Job: the middle band of a micro servo's case, which holds the motor and carries off its heat, 3.6 W at stall. Origin at the centre of the lower seam, x toward the output end, z up; the upper seam is at z 9.2.

The covers above and below are 23 x 12 mm, R1, with rebates of 22.1 x 11.1 mm, 0.6 deep. The motor is 8 mm across at x -5.8 and spans z -0.6 to 11.4. At its lower end a key 3.7 mm wide and 1.2 high reaches 4.7 mm from its axis toward +x and must fix its angle. A potentiometer in a pocket 8.7 mm across hangs at x 5.7 down to z 7.4, and its legs run on down to a board below z -0.8. Four 1.2 mm screws pass at x ±10, y ±4.5. A rubber lead grommet, 4 x 2.4 mm, crosses the +x end wall at z -0.35 and should be squeezed by 0.3 mm. Yearly need: 30,000.

Heat picks the material. Across a 1.65 mm plastic wall, 3.6 W through some 220 mm² of motor can would cost about 90 K; in aluminium the drop is only that of the adhesive film. The section is the same all the way up, so at this volume it is extruded in 6063-T6, sawn to length and milled at both ends.

One hollow serves everything. A cradle with a 1 mm wall wraps the motor and opens through a 3.6 mm throat into the room for the potentiometer's legs. A single hollow needs only one core in the die. The cradle is then bored to 8.1 mm, which leaves 0.05 mm all round for adhesive.

The 3.7 mm key can't enter the throat, only a keyway milled 3.8 mm wide and 1.6 mm high at the lower end. Lips 0.6 mm high, set in by 0.5 mm, fit both rebates. The screw holes are 1.4 mm, with 0.8 mm of metal toward the hollow. A notch 3.7 mm wide pinches the grommet.

The model, in build123d:

```python
"""Middle case. Origin in the middle of the seam on the bottom cover."""

from build123d import *

CASE_L, CASE_W, CORNER_R = 23, 12, 1
BOTTOM_H = 3.3
MIDDLE_H = 9.2
MIDDLE_Z = BOTTOM_H
WALL = 0.9
LIP_W = 0.5
LIP_H = 0.6
SCREW_X, SCREW_Y = 10, 4.5
SCREW_CLEAR_D = 1.4
POST_R = 1.25
SCREWS = [(i * SCREW_X, j * SCREW_Y) for i, j in ((-1, -1), (-1, 1), (1, 1), (1, -1))]
MOTOR_PINION, FIRST_WHEEL = (0.2, 9), (0.2, 46)
COARSE_PINION, COARSE_WHEEL = (0.3, 9), (0.3, 31)  # the last two stages, in steel
OUTPUT_X = 5.7
PIN_X = OUTPUT_X - COARSE_WHEEL[0] * (COARSE_PINION[1] + COARSE_WHEEL[1]) / 2
MOTOR_X = PIN_X - FIRST_WHEEL[0] * (MOTOR_PINION[1] + FIRST_WHEEL[1]) / 2
DECK_FLOOR_Z = 14.7
EDGE = 0.1
MOTOR_D = 8
MOTOR_L = 12
MOTOR_END_Z = DECK_FLOOR_Z - MOTOR_L
SLEEVE_WALL, MOTOR_BORE_D, CRADLE_X, THROAT_W, SLEEVE_R = 1, 8.1, 3.4, 3.6, 0.4
KEYWAY_W, KEYWAY_H = 3.8, 1.6
BOARD_T = 0.8
PAD_T = 0.2
BOARD_Z = MOTOR_END_Z - PAD_T - BOARD_T
WIRE_D = 0.9  # 28 AWG
LEAD_Z = BOARD_Z + BOARD_T + WIRE_D / 2
RELIEF_NECK = (4, 2.4)
RELIEF_SQUEEZE = 0.3


def case_outline(inset=0):
    with BuildSketch() as outline:
        RectangleRounded(CASE_L - 2 * inset, CASE_W - 2 * inset, CORNER_R - inset)
    return outline.sketch


def corner_posts(radius):
    """Four squares that reach in from the case's corners and end in a round about each screw."""
    size = 2 * (CASE_L / 2 - SCREW_X + radius)
    with BuildSketch() as posts:
        with GridLocations(CASE_L, CASE_W, 2, 2):
            RectangleRounded(size, size, radius)
    return posts.sketch


def room_outline(wall=WALL, post=POST_R):
    """The room inside the walls, less the screw posts."""
    with BuildSketch() as room:
        Rectangle(CASE_L - 2 * wall, CASE_W - 2 * wall)
        add(corner_posts(post), mode=Mode.SUBTRACT)
    return room.sketch


def level(part, z):
    """The edges of a part that lie flat at a height."""
    return part.edges().filter_by(lambda e: abs(e.bounding_box().min.Z - z) < 1e-4 and e.bounding_box().size.Z < 1e-4)


def middle_void(bore_d=MOTOR_BORE_D):
    """The one hollow of the extrusion: the motor's cradle, open to the room for the potentiometer and its legs."""
    with BuildSketch() as void:
        add(room_outline(SLEEVE_WALL, SCREW_CLEAR_D / 2 + 0.8))
        with Locations((MOTOR_X + CRADLE_X, 0)):
            Rectangle(CASE_L, CASE_W, align=(Align.MAX, Align.CENTER), mode=Mode.SUBTRACT)
        with Locations((MOTOR_X, 0)):
            Circle(MOTOR_BORE_D / 2 + SLEEVE_WALL, mode=Mode.SUBTRACT)
        fillet([v for v in void.vertices() if v.X < 0 or abs(v.Y) > SCREW_Y + EDGE or v.X > SCREW_X + EDGE], SLEEVE_R)
        with Locations((MOTOR_X, 0)):
            Circle(bore_d / 2)
            Rectangle(MOTOR_D, THROAT_W, align=(Align.MIN, Align.CENTER))
    return void.sketch


with BuildPart() as middle:
    extrude(case_outline(), MIDDLE_H)
    # Lips at both ends
    extrude(Plane.XY.offset(-LIP_H) * case_outline(LIP_W), MIDDLE_H + 2 * LIP_H)
    chamfer(level(middle, -LIP_H) + level(middle, MIDDLE_H + LIP_H), EDGE)
    extrude(middle_void(), 2 * MIDDLE_H, both=True, mode=Mode.SUBTRACT)
    with Locations(SCREWS):
        Hole(SCREW_CLEAR_D / 2)
    # Keyway that clocks the motor
    with Locations((MOTOR_X, 0, -LIP_H)):
        Box(MOTOR_D, KEYWAY_W, KEYWAY_H, align=(Align.MIN, Align.CENTER, Align.MIN), mode=Mode.SUBTRACT)
    # Upper half of the strain relief's notch
    with Locations((CASE_L / 2, 0, LEAD_Z - MIDDLE_Z)):
        Box(4 * SLEEVE_WALL, RELIEF_NECK[0] - RELIEF_SQUEEZE, RELIEF_NECK[1] - RELIEF_SQUEEZE, mode=Mode.SUBTRACT)

result = middle.part
```
